We need the upright pivot on which a steered wheel fork turns under a mobile hospital machine. Take the top face of the fork's crown as datum. The crown is 10 mm plate of S235 steel with a 25 mm through hole.

Above it sit two 32005 tapered roller bearings (25 x 47 x 15), their outer faces at 3 and 50 mm, with a loose spacer between their inner rings. A steering sprocket, bore 20 and 24 long, stands on the upper inner ring; a 5 mm cross pin drives it, 62 mm above the datum. A slotted M20x1 locknut, 9.6 high, goes on top and also clamps the inner rings.

The floor is 204 mm below the datum. Allow 1.5 kN of wheel load, and 1 kN sideways at the floor when the wheel is shoved against a sill. 200 a year.

The side load governs. At the lower bearing's face it bends the spindle with 1 kN x 207 mm = 207 N m, and a 25 mm section (1,534 mm³) then sees 135 MPa. I take 42CrMo4, turned in one piece.

A spigot of 24.9 mm enters the crown's hole for 8 of its 10 mm, which leaves 2 mm underneath for a weld; the steel is welded warm so that it doesn't crack. A 32 mm collar, 3 high, rests on the crown and carries the lower inner ring.

Those 2 mm alone would make too weak a weld. It takes 1 kN x 204 mm = 204 N m, and a ring 25 mm across and 2 mm deep (982 mm³) would see 208 MPa in shear, where S235 yields at 136. The collar's edge relieves it, but only to about 115 MPa, which leaves too little for knocks. The spigot's end therefore has a 5 mm x 45° bevel, and the groove is filled flush with the crown's underside. The weld is then 7 mm deep and sees 59 MPa even without the collar's help.

The 25 mm seat stops half a millimetre short of the upper ring's face. The sprocket therefore bears on the ring and not on the shoulder, and one nut clamps sprocket, rings and spacer down to the collar. Above that, the shaft is 20 mm with a cross hole for the pin, drilled 4 mm. Finished at 4.98 mm in the loose spindle, that hole could miss the sprocket's: each inner ring may be 0.12 mm narrow, which lets the sprocket down by up to 0.24 mm. I ask the sprocket's designer for a 4 mm hole too. Once the nut is tight, both are drilled 4.8 mm and reamed to 4.98 mm together, with the bearing covered against chips. Holes of 4.5 mm would leave just 0.24 mm a side to take away, and nothing for the drilling's own error; 4 mm leaves 0.49 mm. The M20x1 thread starts 2 mm below the sprocket's top, so the nut can always tighten.

CAD program (CadQuery, mm):

```python
"""Fork spindle. Heights count from the floor; the datum, the crown's top face, is at z = 204."""

import cadquery as cq

AXLE_Z = 212
AXLE_H = 40
SPROCKET_L = 24
EDGE = 0.5  # lead-in chamfer on every standing corner

CROWN_Z = 194
PIVOT_Z = (AXLE_Z - 5, AXLE_Z + AXLE_H + 2)
PIN_Z = PIVOT_Z[1] + SPROCKET_L / 2
PIVOT_TAPER = (25, 47, 15)
CROWN_T = 10
PIVOT_THREAD_L = 12

SPIGOT_D, WELD_BEVEL = PIVOT_TAPER[0] - 0.1, 5  # the groove round the bevel is filled with weld, flush with the crown's underside
PIN_PILOT = 4  # opened and reamed for the 5 mm pin together with the sprocket's hole, once the nut is tight

START_Z = CROWN_Z + 2
DATUM_Z = CROWN_Z + CROWN_T
SEAT_END_Z = PIVOT_Z[1] - 0.5
TOP_Z = PIVOT_Z[1] + SPROCKET_L + PIVOT_THREAD_L

SPIGOT_R = SPIGOT_D / 2
SHOULDER_R = 32 / 2
SEAT_R = PIVOT_TAPER[0] / 2
END_R = 20 / 2

# Shoulder, bearing seat, and the end for sprocket and locknut.
spindle = (
    cq.Workplane("XZ")
    .polyline([
        (0, START_Z),
        (SPIGOT_R - WELD_BEVEL, START_Z),
        (SPIGOT_R, START_Z + WELD_BEVEL),  # 45 degrees
        (SPIGOT_R, DATUM_Z),
        (SHOULDER_R - EDGE, DATUM_Z),
        (SHOULDER_R, DATUM_Z + EDGE),
        (SHOULDER_R, PIVOT_Z[0] - EDGE),
        (SHOULDER_R - EDGE, PIVOT_Z[0]),
        (SEAT_R, PIVOT_Z[0]),
        (SEAT_R, SEAT_END_Z - EDGE),
        (SEAT_R - EDGE, SEAT_END_Z),
        (END_R, SEAT_END_Z),
        (END_R, TOP_Z - EDGE),
        (END_R - EDGE, TOP_Z),
        (0, TOP_Z),
    ])
    .close()
    .revolve(360, (0, 0), (0, 1))
)

pin_hole = (
    cq.Workplane("YZ", origin=(0, 0, PIN_Z))
    .circle(PIN_PILOT / 2)
    .extrude(END_R + 1, both=True)
)

result = spindle.cut(pin_hole)
```
